- Job: the floor of a benchtop stand that carries a liquid bottle and a vacuum regulator.
- Datum: front face y = 0, centreline x = 0, underside z = 0.
- Hood: 2 mm stainless sheet, 170 wide at its lower edge and 206 at its widest, above the bottle's middle. Its lower edge comes down vertically at the front, to z = 10, and must run on without a step.
- Back: the same sheet, 170 wide, stands on the floor with its outer face at y = 255.
- Bottle: 155 diameter, centred at y = 93, 47 N when full.
- Four rubber feet: stem neck 7 diameter, at x = ±75, y = 13 and 241. They leave 9 mm under the floor.
- Regulator: held from below by two 3.5 mm screws at x = 15, y = 201 and 227.
- Seen from above, stay inside the hood's 206 width.
- Wiped with ethanol.
- 3,000 a year.

The floor has to carry 47 N between feet 228 mm apart and join a stainless hood cleanly. I use the hood's own sheet, 304 at 2 mm, so both weld and coat alike. Taken as a beam 184 wide, it sags 47 × 80² × 148²/(3 × 200,000 × 123 × 228) = 0.4 mm under the full bottle, far from the bench.

The blank is laser cut, so outline and holes need no press tool. One bend, 2 mm inside radius, turns the front edge up 10 mm. It meets the hood end to end, and the weld can be ground flush on a flat face instead of in a corner.

The foot holes are 7 mm, to match the stem necks, and the front ones end 5.5 mm from the bend, so they stay round. The screw holes are 4.2 mm, which leaves some play for lining up the regulator. The sides bow out to 184 mm beside the bottle.

The part in FreeCAD (millimetres):

```python
"""Stand floor. Here z = 0 is the bench, so the underside, the brief's z = 0, lies at z = 9."""

import math

import FreeCAD as App
import Part
from FreeCAD import Vector

SHEET, BEND_R = 2, 2
FOOT_H, STAND_TOP, STAND_D, STAND_W = 9, 209, 255, 170
HOOD_R = 190
HOOD_Z = STAND_TOP - HOOD_R
FLOOR, FLOOR_W, FLOOR_BULGE = FOOT_H + SHEET, 184, 186
FOOT_X, FOOT_Y, FOOT_HOLE = 75, (13, 241), 7
VALVE_X, VALVE_Y, SCREW_Y, SCREW_HOLE = 15, 214, 13, 4.2
FEET = [(x, y) for y in FOOT_Y for x in (-FOOT_X, FOOT_X)]
VALVE_SCREWS = [(VALVE_X, VALVE_Y + y) for y in (-SCREW_Y, SCREW_Y)]

corner = BEND_R + SHEET


def bend(radius):
    """Three points on the bend, from the front edge to the floor."""
    x, y, z = -STAND_W / 2, corner, FOOT_H + corner
    d = radius * math.sqrt(0.5)
    return Vector(x, y - radius, z), Vector(x, y - d, z - d), Vector(x, y, z - radius)


# its front edge turns up to meet the hood
outer, inner = bend(corner), bend(BEND_R)
front_top = Vector(-STAND_W / 2, 0, HOOD_Z)
back_top = Vector(-STAND_W / 2, SHEET, HOOD_Z)
rear_low = Vector(-STAND_W / 2, STAND_D, FOOT_H)
rear_high = Vector(-STAND_W / 2, STAND_D, FLOOR)
profile = Part.Wire([
    Part.LineSegment(front_top, outer[0]).toShape(),
    Part.Arc(*outer).toShape(),
    Part.LineSegment(outer[2], rear_low).toShape(),
    Part.LineSegment(rear_low, rear_high).toShape(),
    Part.LineSegment(rear_high, inner[2]).toShape(),
    Part.Arc(*reversed(inner)).toShape(),
    Part.LineSegment(inner[0], back_top).toShape(),
    Part.LineSegment(back_top, front_top).toShape(),
])
floor = Part.Face(profile).extrude(Vector(STAND_W, 0, 0))

# it swells round the bottle
start = Vector(STAND_W / 2, corner, FOOT_H)
middle = Vector(FLOOR_W / 2, (corner + FLOOR_BULGE) / 2, FOOT_H)
end = Vector(STAND_W / 2, FLOOR_BULGE, FOOT_H)
edge = Part.Wire([
    Part.Arc(start, middle, end).toShape(),
    Part.LineSegment(end, start).toShape(),
])
bulge = Part.Face(edge).extrude(Vector(0, 0, SHEET))
floor = floor.multiFuse([bulge, bulge.mirror(Vector(0, 0, 0), Vector(1, 0, 0))]).removeSplitter()

holes = [Part.makeCylinder(FOOT_HOLE / 2, SHEET, Vector(x, y, FOOT_H)) for x, y in FEET]
holes += [Part.makeCylinder(SCREW_HOLE / 2, SHEET, Vector(x, y, FOOT_H)) for x, y in VALVE_SCREWS]
floor = floor.cut(holes)

result = floor
Part.show(result)
```
